- Holds up the left front corner of the roll bar over a pilot's seat.
- Datum: the underside of the main beam it stands against.
- The beam is 50 mm square, with one horizontal M10 at 25 mm height.
- The roll rail is 50 mm square, with one horizontal M10 at 590 mm height, parallel to the first. Its top is at 615 mm.
- Beam and rail lie on the same side of the post, their near faces in one plane, 25 mm from the bolts' middle plane in the post.
- If the craft tips over, its whole 2.5 kN may come down through this corner. The rest of the roll bar holds it against sway.
- Outdoors in dry weather; one a year.

Rail and beam both sit beside the post, so the load runs 50 mm off its centre line. 2.5 kN × 50 mm is 125 N m along the whole length. In a 50 x 50 x 2 mm tube of 6061-T6, drilled across the stressed walls, that makes 28 MPa, and direct compression adds 8 MPa.

The bolt bears on the walls through a 15 mm sleeve. Even if one 2 mm wall took it all, the pressure would be 2,500/(2 × 15) = 83 MPa. The sleeve, bonded into 15 mm holes, also lets the M10 be tightened without crushing the tube.

The post is sawn to 615 mm, so it ends flush with the beam's underside and the rail's top, and no end stands out to catch a sleeve or a rope. Two holes in one direction are all it needs. It is powder coated.

The model, in build123d:

```python
"""Left roll post. It lies along x: the beam's underside, the datum, is at x = 477, and the post's top at x = 1092."""

from math import sqrt
from build123d import *

TUBE = 50
TUBE_WALL = 2
REACH = 1200  # middle to beam tip
BEAM_AT = 475  # middle to a beam's centre line
POST_AT = BEAM_AT - TUBE
TIP_AT = REACH - TUBE / 2
HALF_WIDTH = BEAM_AT + TUBE / 2
HALF_CELL = BEAM_AT - TUBE / 2
ROLL_POST_AT = -325  # along the two rear beams
CROSS_BAR_AT = -300  # along the roll rails
CROSS_BAR_LENGTH = 1170
EYE_AT = 380  # lanyard eye, along the left roll rail
STAGGER = 8  # bolts that cross in a post pass this far above and below the rail's middle
FRAME_HOLE = 10.5
M8_HOLE = 8.4
SLEEVE_HOLE = 15
GROMMET_AT = 360
GROMMET_D = 16
FOOT_H = 30
FLOOR_T = 2
FLOOR_Z = FOOT_H + FLOOR_T
RAIL_Z = FLOOR_Z + TUBE / 2
LOWER_Z = RAIL_Z + 445
UPPER_Z = LOWER_Z + TUBE
ROLL_Z = RAIL_Z + 1010
FLOOR_BOLTS = (-375, 0, 375)  # along each floor rail
SEAT_TUBE, SEAT_TUBE_WALL, SEAT_RAIL_LENGTH = 40, 2, 1140
SEAT_RAIL_AT = 300  # where a seat rail crosses a floor rail
SEAT_RAIL_X = (BEAM_AT - SEAT_RAIL_AT) / sqrt(2)
SEAT_RAIL_Y = (BEAM_AT + SEAT_RAIL_AT) / sqrt(2)
SEAT_BOLTS, FOOTWELL_BOLT = (-40, 110), -300  # each goes on through a spacer and carries the floor
BELT_BAR_Y, BELT_BAR_LENGTH, BELT_X = 245, 470, 215
PANEL_AT = 200
PANEL_SCREW_X = 96
PANEL_SCREW_Z = 40
PANEL_PILOT = 3.8
FAN_Y, FAN_PITCH_Y, ROWS = -378, 174, 5
ROW_Y = [FAN_Y + j * FAN_PITCH_Y for j in range(ROWS)]
LANE_Y = [y + FAN_PITCH_Y / 2 for y in ROW_Y]  # between the rows: controllers, boards, edge blocks
BLOCK_AT = [775 + k * 107 for k in range(4)]
EDGE_BLOCK_Y = LANE_Y[:-1]
EDGE_ACCESS = 13  # an edge block's lower screw goes in through this hole, and clamps the end beam's upper wall alone
BEAM_PILOT = 12.2
M6_HOLE = 6.6
TRAY_BOLTS = (290, 480)
UP = (Align.CENTER, Align.CENTER, Align.MIN)


def upright(xs, d=SLEEVE_HOLE, walls="both"):
    """Holes drilled up through a lying tube: x, offset from the middle, axis, diameter, and the walls pierced (both, near or far)."""
    return [(x, 0, "Z", d, walls) for x in xs]


def level(xs, offset=0, d=SLEEVE_HOLE, walls="both"):
    return [(x, offset, "Y", d, walls) for x in xs]


def both(*xs):
    return [side * x for x in xs for side in (-1, 1)]


def post_holes(z_a, z_b):
    """A post's x is the height over the ground. Its bolts run in two level directions, a and b, square to each other: its own Z holes take those along a, its Y holes those along b."""
    return upright(z_a) + level(z_b)


BEAM_HOLES = (upright(both(BEAM_AT)) + upright(both(TIP_AT), FRAME_HOLE, "near") + level(both(POST_AT))
              + upright(both(*BLOCK_AT), M8_HOLE, "near") + upright(both(*BLOCK_AT), BEAM_PILOT, "far"))
PANEL_PILOTS = level([x - PANEL_AT for x in both(PANEL_SCREW_X)], PANEL_SCREW_Z - TUBE / 2, PANEL_PILOT, "far")  # in both front beams, for either hand
ROLL_RAIL_HOLES = level([ROLL_POST_AT]) + upright([CROSS_BAR_AT])
CROSS_BAR_X = (BEAM_AT - CROSS_BAR_AT) / sqrt(2)
ROLL_TOP = ROLL_Z + TUBE / 2
TUBES = {
    "front beam": (TUBE, TUBE_WALL, -REACH, REACH, BEAM_HOLES + PANEL_PILOTS),
    "rear beam": (TUBE, TUBE_WALL, -REACH, REACH, BEAM_HOLES + level([ROLL_POST_AT]) + upright([GROMMET_AT], GROMMET_D, "near")),
    "end beam": (TUBE, TUBE_WALL, -HALF_WIDTH, HALF_WIDTH, upright(both(BEAM_AT)) + upright(EDGE_BLOCK_Y, EDGE_ACCESS, "near") + upright(EDGE_BLOCK_Y, M6_HOLE, "far")),
    "floor rail": (TUBE, TUBE_WALL, -HALF_CELL, HALF_CELL, level(both(POST_AT), STAGGER) + upright([*FLOOR_BOLTS, SEAT_RAIL_AT])),
    "short post": (TUBE, TUBE_WALL, FLOOR_Z, UPPER_Z + TUBE / 2, post_holes([RAIL_Z + STAGGER, UPPER_Z], [RAIL_Z - STAGGER, LOWER_Z])),
    "rear post": (TUBE, TUBE_WALL, FLOOR_Z, ROLL_TOP, post_holes([RAIL_Z + STAGGER, UPPER_Z, ROLL_Z + STAGGER], [RAIL_Z - STAGGER, LOWER_Z, ROLL_Z - STAGGER])),
    "left roll post": (TUBE, TUBE_WALL, LOWER_Z - TUBE / 2, ROLL_TOP, post_holes([], [LOWER_Z, ROLL_Z])),
    "right roll post": (TUBE, TUBE_WALL, UPPER_Z - TUBE / 2, ROLL_TOP, post_holes([UPPER_Z, ROLL_Z], [])),
    "left roll rail": (TUBE, TUBE_WALL, ROLL_POST_AT - TUBE / 2, HALF_CELL, ROLL_RAIL_HOLES + level([POST_AT], -STAGGER) + upright([EYE_AT])),
    "right roll rail": (TUBE, TUBE_WALL, ROLL_POST_AT - TUBE / 2, HALF_CELL, ROLL_RAIL_HOLES + level([POST_AT], STAGGER)),
    "cross bar": (TUBE, TUBE_WALL, -CROSS_BAR_LENGTH / 2, CROSS_BAR_LENGTH / 2, upright(both(CROSS_BAR_X))),
    "belt bar": (TUBE, TUBE_WALL, -BELT_BAR_LENGTH / 2, BELT_BAR_LENGTH / 2, upright(both(SEAT_RAIL_X, BELT_X))),
    "seat rail": (SEAT_TUBE, SEAT_TUBE_WALL, -SEAT_RAIL_LENGTH / 2, SEAT_RAIL_LENGTH / 2, upright([*both(SEAT_RAIL_Y), FOOTWELL_BOLT, *SEAT_BOLTS, BELT_BAR_Y, *TRAY_BOLTS])),
}


def drill_face(side, x, offset, axis, walls):
    """Where a tube's hole starts, with z into the tube."""
    way = -1 if walls == "far" else 1
    return Plane((x, offset, -way * side / 2), z_dir=(0, 0, way)) if axis == "Z" else Plane((x, -way * side / 2, offset), z_dir=(0, way, 0))


name = "left roll post"

side, wall, start, end, holes = TUBES[name]
with BuildPart() as part:
    with BuildSketch(Plane.YZ.offset(start)):
        Rectangle(side, side)
        Rectangle(side - 2 * wall, side - 2 * wall, mode=Mode.SUBTRACT)
    extrude(amount=end - start)
    for x, offset, axis, d, walls in holes:
        with Locations(drill_face(side, x, offset, axis, walls)):
            Cylinder(d / 2, side if walls == "both" else side / 2, align=UP, mode=Mode.SUBTRACT)

result = part.part
```
